This upright shaft drives the last wheel of a bar bender's gearbox. Heights are from the underside of its lower bearing. That bearing (40 × 90 × 23) fills 0 to 23 mm, and a roller bearing of the same size fills 212 to 235 mm over a 0.5 mm grease ring. A driving wheel with a 48 H7 bore and a 14 × 9 × 45 key has its hub from 76 to 126 mm; a spacer fills the gap below it. The driven wheel has 66 teeth of module 5 with −0.3 profile shift, is 60 mm wide, is centred at 170 mm and lies 200 mm away between axes. Torque is 1,080 N m in the heaviest bend and 1,890 N m at a stall, at 26 rpm in both directions, mostly in oil. We build 600 a year.

Centres of 200 mm at module 5 make 80 teeth in all, so the pinion has 14. Its root circle is only 60.5 mm, too small for a separate pinion on a keyed shaft, so I cut the teeth on the shaft itself. A shift of +0.3 matches the wheel and avoids undercut. The pinion is 66 mm wide, which covers the wheel despite small height errors.

The shaft is 42CrMo4, turned between centres, hobbed, hardened at the teeth and ground on its seats. The neck under the pinion is 58 mm, below the tooth roots, so the hob runs out freely. It is also the shoulder for the driving wheel.

That wheel's seat is 48.08 mm, a shrink fit that shares the torque with the key. Torsion there is 16 × 1,080,000 / (π × 48³) = 50 MPa, before allowing for the keyway. The seat starts 1 mm inside the hub, so the spacer bears on the hub and not on the step. Ground seats end in relief grooves.

The model, in CadQuery:

```python
"""Slow shaft."""

from math import atan2, cos, degrees, hypot, pi, radians, sin, sqrt, tan
import cadquery as cq


def polar(radius, angle):
    """The point at a radius and angle from the origin."""
    return radius * cos(radians(angle)), radius * sin(radians(angle))


DRILL_POINT = 140
CENTRE_D = 8.5
CENTRE_PILOT = 4
CENTRE_DEPTH = 7.5
RELIEF_R, RELIEF_DEPTH, RELIEF_FLOOR, RELIEF_RAMP = 0.8, 0.3, 1.4, 15  # grinding relief DIN 509 E
BEARINGS = {"6308": (40, 90, 23, 56), "NJ308": (40, 90, 23, 57.5)}  # ISO 15: bore, outside, width; the inner ring's outside
GREASE_RING_T = 0.5
KEYS = {48: (14, 9, 5.5, 3.8, 45)}  # DIN 6885 by shaft: width, height, depth in shaft and hub, length
KEY_ROOT = 0.5  # radius in a keyway's corners, and chamfer of its key
MIDDLE = dict(module=3, pinion=19, wheel=71, face=40, web=14, hub_d=84, hub_l=50, bore=48, keys=1, z=504)
SLOW = dict(module=5, pinion=14, wheel=66, face=60, web=16, hub_d=130, hub_l=70, bore=80, keys=2, z=573)
PRESSURE_ANGLE, SHIFT, BACKLASH, ROOT_RADIUS = 20, 0.3, 0.04, 0.3  # the last three in modules; pinions shift out, wheels in
PINION_EXTRA = 6  # a pinion is wider than its wheel
SLOW_PRESS = 0.08
JOURNAL_FIT = 0.01
ROLLER_JOURNAL_FITS = {"NJ308": 0.017}  # the middle of m6; they go on warm, and keep 0.01 of their C3 clearance at the tightest
LEAD_IN = 1
PRESS_LEAD = (0.6, 2)
SLOW_BEARING = "6308"
SLOW_TOP_BEARING = "NJ308"


def hub_span(stage):
    return stage["z"] - stage["hub_l"] / 2, stage["z"] + stage["hub_l"] / 2


def pinion_span(stage):
    return stage["z"] - (stage["face"] + PINION_EXTRA) / 2, stage["z"] + (stage["face"] + PINION_EXTRA) / 2


def tip_d(stage):
    return stage["module"] * (stage["pinion"] + 2 + 2 * SHIFT)


def pinion_steps(neck_d, stage):
    """The steps of a shaft for a pinion and for the neck under it, over which the hob runs out."""
    return [(d, top, TURNED) for d, top in zip((neck_d, tip_d(stage)), pinion_span(stage))]


def journal(bearing, top):
    return BEARINGS[bearing][0] + ROLLER_JOURNAL_FITS.get(bearing, JOURNAL_FIT), top, GROUND


JOINT_Z = 615
SEAT_Z = 426
SLOW_FOOT = SEAT_Z - BEARINGS[SLOW_BEARING][2]
GROUND, TURNED = True, False
SLOW_STEPS = [journal(SLOW_BEARING, hub_span(MIDDLE)[0] + 1), (MIDDLE["bore"] + SLOW_PRESS, hub_span(MIDDLE)[1], GROUND), *pinion_steps(58, SLOW),
              (52, JOINT_Z - GREASE_RING_T, TURNED), journal(SLOW_TOP_BEARING, JOINT_Z + BEARINGS[SLOW_TOP_BEARING][2])]


def revolved(points):
    """A section (radius, z) revolved about Z."""
    return cq.Workplane("XZ").polyline(points).close().revolve(360, (0, 0, 0), (0, 1, 0))


def centre_hole():
    """A centre hole under z = 0 that ends in the drill's point."""
    r = CENTRE_PILOT / 2
    return revolved([(0, 0), (CENTRE_D / 2, 0), (r, (CENTRE_PILOT - CENTRE_D) / 2 / tan(radians(30))),
                     (r, -CENTRE_DEPTH), (0, -CENTRE_DEPTH - r / tan(radians(DRILL_POINT / 2)))])


def tooth_gaps(module, teeth, shift, z, reach_z):
    """The gaps between involute teeth, with the root that the hob leaves, to reach_z each way from z; one tooth lies on +X."""
    alpha, pitch_r, rho = radians(PRESSURE_ANGLE), module * teeth / 2, ROOT_RADIUS * module
    clear_r, root_depth = pitch_r + (1.1 + shift) * module, (1.25 - shift) * module

    def hob_half_width(depth):
        return (pi / 4 + BACKLASH / 2) * module - (depth + shift * module) * tan(alpha)

    def cut_by(across, depth, normal):
        """Radius, and angle from the gap's middle, of the point that this point of the hob cuts."""
        reach = depth / tan(normal)
        return hypot(reach, pitch_r - depth), degrees(atan2(reach, pitch_r - depth) - (reach - across) / pitch_r)

    flank_depth = root_depth - rho * (1 - sin(alpha))
    clear_depth = (pitch_r * sin(alpha) - sqrt(clear_r**2 - (pitch_r * cos(alpha)) ** 2)) * sin(alpha)
    land = hob_half_width(flank_depth) - rho * cos(alpha)
    root = [cut_by(land + rho * cos(n), root_depth - rho * (1 - sin(n)), n) for n in map(radians, (90, 45, PRESSURE_ANGLE))]
    flank = [cut_by(hob_half_width(d), d, alpha) for d in (flank_depth + (clear_depth - flank_depth) * k / 4 for k in range(5))]

    root_left, root_right = ([polar(r, side * a) for r, a in root] for side in (1, -1))
    flank_left, flank_right = ([polar(r, side * a) for r, a in flank] for side in (1, -1))
    gap = (
        cq.Workplane("XY", origin=(0, 0, z))
        .moveTo(*flank_right[-1])
        .spline(flank_right[-2::-1], includeCurrent=True)
        .threePointArc(root_right[1], root_right[0])
        .threePointArc((root[0][0], 0), root_left[0])
        .threePointArc(root_left[1], root_left[2])
        .spline(flank_left[1:], includeCurrent=True)
        .threePointArc((flank[-1][0], 0), flank_right[-1])
        .close()
        .extrude(reach_z, both=True)
    )
    return (
        cq.Workplane("XY")
        .polarArray(0, 180 / teeth, 360, teeth)
        .eachpoint(lambda loc: gap.val().moved(loc))
        .solids()
    )


def key_seat(d, z):
    """A DIN 6885 seat in a shaft along Z, centred at z."""
    width, height, depth, _, length = KEYS[d]
    floor = cq.Plane(origin=(d / 2 - depth, 0, z), xDir=(0, 0, 1), normal=(1, 0, 0))
    return cq.Workplane(floor).slot2D(length, width).extrude(height).faces("<X").edges().fillet(KEY_ROOT)


def turned_shaft(foot, steps):
    """A stepped shaft with round roots. Each ground seat starts with a taper and ends in a relief."""
    radii, heights = [0, *(d / 2 for d, _, _ in steps), 0], [0, *(top - foot for _, top, _ in steps)]
    points, inner_corners = [(0, 0)], []
    for k, (d, _, ground) in enumerate(steps):
        r = d / 2
        for z, way, other in ((heights[k], 1, radii[k]), (heights[k + 1], -1, radii[k + 2])):
            if r > other:
                rise, run = PRESS_LEAD if ground else (LEAD_IN, LEAD_IN)
                end = [(r - rise, z), (r, z + way * run)]
            else:
                if ground:
                    ramp = RELIEF_FLOOR + RELIEF_DEPTH / tan(radians(RELIEF_RAMP))
                    end = [(r - RELIEF_DEPTH, z), (r - RELIEF_DEPTH, z + way * RELIEF_FLOOR), (r, z + way * ramp)]
                else:
                    end = [(r, z)]
                inner_corners.append(end[0])
            points += end[::way]

    def is_inner_corner(edge):
        return any(hypot(edge.radius() - r, edge.Center().z - z) < 0.01 for r, z in inner_corners)

    return revolved([*points, (0, heights[-1])]).edges("%CIRCLE").filter(is_inner_corner).fillet(RELIEF_R)


foot = SLOW_FOOT
steps = SLOW_STEPS
stage = SLOW
seat_d = MIDDLE["bore"]
seat_z = MIDDLE["z"]

low, high = pinion_span(stage)
result = (
    turned_shaft(foot, steps)
    .cut(centre_hole().rotate((0, 0, 0), (1, 0, 0), 180))
    .cut(centre_hole().translate((0, 0, steps[-1][1] - foot)))
    .cut(tooth_gaps(stage["module"], stage["pinion"], SHIFT, stage["z"] - foot, (high - low) / 2 + RELIEF_R))
    .cut(key_seat(seat_d, seat_z - foot))
)
```
